In a prosthetic knee's cylinder, this piston compresses air as the knee bends, and it sits in the joint between two rods that also work an oil piston below. Heights count from the air chamber's floor: the bore is 28 mm, the roof is at 46 mm, and the upper rod's 10 mm shoulder travels from 8 to 45.1 mm. Below that shoulder is a 6.48 mm pilot 5 mm long, of which 3 mm must enter the lower 10 mm rod, whose chamfered end bears on a ring from 7.1 to 9 mm across. A coil spring, 22 mm outside and at most 23.4 when closed, stands round the lower rod in a well 7.5 mm deep; it goes solid at 9.75 mm. Up to 6.3 kN passes from rod to rod, and the air reaches 12 bar. Other guides keep the rods central. One per leg, 1,200 a year.

The chamber is 46 mm high and the stroke takes 37.1, which leaves 8.9 mm. A piston 7 mm high clears both ends by about 1 mm.

A flat underside would leave the spring only 8.5 mm, less than its solid length. A recess 5 mm deep gives it 13.5 mm, and at 23.5 mm wide it still clears the closed coils.

What remains is a 2 mm web, which is also what the pilot leaves between the rods. All the rod force crosses it. The lower rod's chamfered end touches on about 24 mm², so 6.3 kN presses with some 265 MPa. That calls for 7075, turned in one piece.

The outside is 27.8 mm, so the guided piston stays off the bore and only its O-ring touches. The groove is 2 mm wide and 1.35 mm deep from the bore, which squeezes a 1.5 mm ring by 10% for low friction. Behind it 0.9 mm of wall is left.

The model, in build123d:

```python
"""Air piston. Here z = 0 is its underside, which at its lowest is 1 mm above the air chamber's floor; the upper rod's shoulder sits on its top."""

import math
from build123d import *

ROD_PILOT = (6.5, 3)
AIR_BORE = 28
AIR_PISTON_H = 7
AIR_WEB = 2
AIR_RECESS = 23.5
NARROW_GLIDE = (2, 1.35)


def turned(*points):
    """Half of a round piece, from (diameter, z) corners."""
    return Face(Wire.make_polygon([(d / 2, 0, z) for d, z in points]))


def stepped(z, *steps, bore=0):
    """Half of a shaft that starts at z: (diameter, z where it ends) for each step."""
    points = [(bore, z)]
    for d, end in steps:
        points += [(d, points[-1][1]), (d, end)]
    return turned(*points, (bore, points[-1][1]))


def rims(part, *places):
    """The round edges at each (diameter, z)."""
    return [e for e in part.edges().filter_by(GeomType.CIRCLE) if any(abs(2 * e.radius - d) < 1e-3 and (e.arc_center - Vector(0, 0, z)).length < 1e-3 for d, z in places)]


def drill(at, along, *steps, point=140, lead=0):
    """Cuts a stepped hole: (diameter, depth) for each step; it starts with a lead-in and ends in the drill's point, as each step of a twist drill (118) does."""
    (d, depth), slope = steps[-1], 1 / math.tan(math.radians(point / 2))
    points = [(0, -0.5), (steps[0][0] + 2 * lead, -0.5), (steps[0][0] + 2 * lead, 0)]
    for k, (size, end) in enumerate(steps):
        start = points[-1][1] + (points[-1][0] - size) / 2 * slope * (point == 118) if k else lead
        points += [(size, start), (size, end)]
    outline = turned(*dict.fromkeys([*points, (0, depth + d / 2 * slope)]))
    add(Plane(at, z_dir=along) * Solid.revolve(outline, 360, Axis.Z), mode=Mode.SUBTRACT)


def grooved(d, bore, middle, groove):
    """The steps up to and through an O-ring's groove on a piston that runs in that bore."""
    return (d, middle - groove[0] / 2), (bore - 2 * groove[1], middle + groove[0] / 2)


with BuildPart() as piston:
    d = AIR_BORE - 0.2
    revolve(stepped(0, *grooved(d, AIR_BORE, AIR_PISTON_H / 2, NARROW_GLIDE), (d, AIR_PISTON_H)), Axis.Z)
    chamfer(rims(piston, (d, 0), (d, AIR_PISTON_H)), 0.5)
    drill((0, 0, 0), (0, 0, 1), (AIR_RECESS, AIR_PISTON_H - AIR_WEB), (ROD_PILOT[0], AIR_PISTON_H))

result = piston.part
```
